A clamp's adjusting screw needs a nut inside the tail of its sheet-steel handle. Please design that nut; we build 20,000 clamps a year with one each.

Measure from the tail's end face, inwards along the screw's axis. The tail is 2 mm 16MnCr5 sheet, rolled shut round your piece while soft. Its bore is 12 mm for the first 12 mm, then opens evenly to 15 mm over the next 6 mm. Handle and nut are later carbonitrided and quenched together.

The screw is M10 × 1.5 and pushes the nut outwards, towards the end face, with up to 4.2 kN. A sliding link comes as near as 22 mm from the end face. The clamp is used in damp workshops.

The thrust always pushes outwards, so the tail's own taper can carry it. The sleeve is 11.96 mm across for 12 mm, then widens over another 4 mm to 13.96 mm, following the neck. That cone offers about 41 mm² against the push, or roughly 100 MPa at 4.2 kN, so the braze round the sleeve does not work alone.

The full 16 mm is threaded, more than ten turns of M10, and its inner end stays 6 mm clear of the link.

It is cold-extruded from wire as a cup and pierced. The steel is 16MnCr5 like the tail, so both suit the same quench. Only about 1 mm of wall is left outside the thread. The sleeve therefore goes in untapped, with a thicker wall to resist the closing tail, and is drilled and tapped once it is brazed in.

CAD program (CadQuery, mm):

```python
"""Sleeve."""

import cadquery as cq

SHEET = 2
GRIP_R = 9.5
TAIL_R = 8
TAIL_END = 165
NECK_X, NECK_L = 153, 6
SLEEVE_R, SLEEVE_CONE = TAIL_R - SHEET - 0.02, 4  # the sleeve's cone sits in the neck; it is tapped once it is brazed in
SLEEVE_L = TAIL_END - NECK_X + SLEEVE_CONE
SLEEVE_SIDE = [(SLEEVE_R, 0), (SLEEVE_R, TAIL_END - NECK_X), (SLEEVE_R + SLEEVE_CONE * (GRIP_R - TAIL_R) / NECK_L, SLEEVE_L)]
SCREW = 10

result = (
    cq.Workplane("XZ")
    .polyline([(SCREW / 2, 0), *SLEEVE_SIDE, (SCREW / 2, SLEEVE_L)])
    .close()
    .revolve(360, (0, 0, 0), (0, 1, 0))
)
```
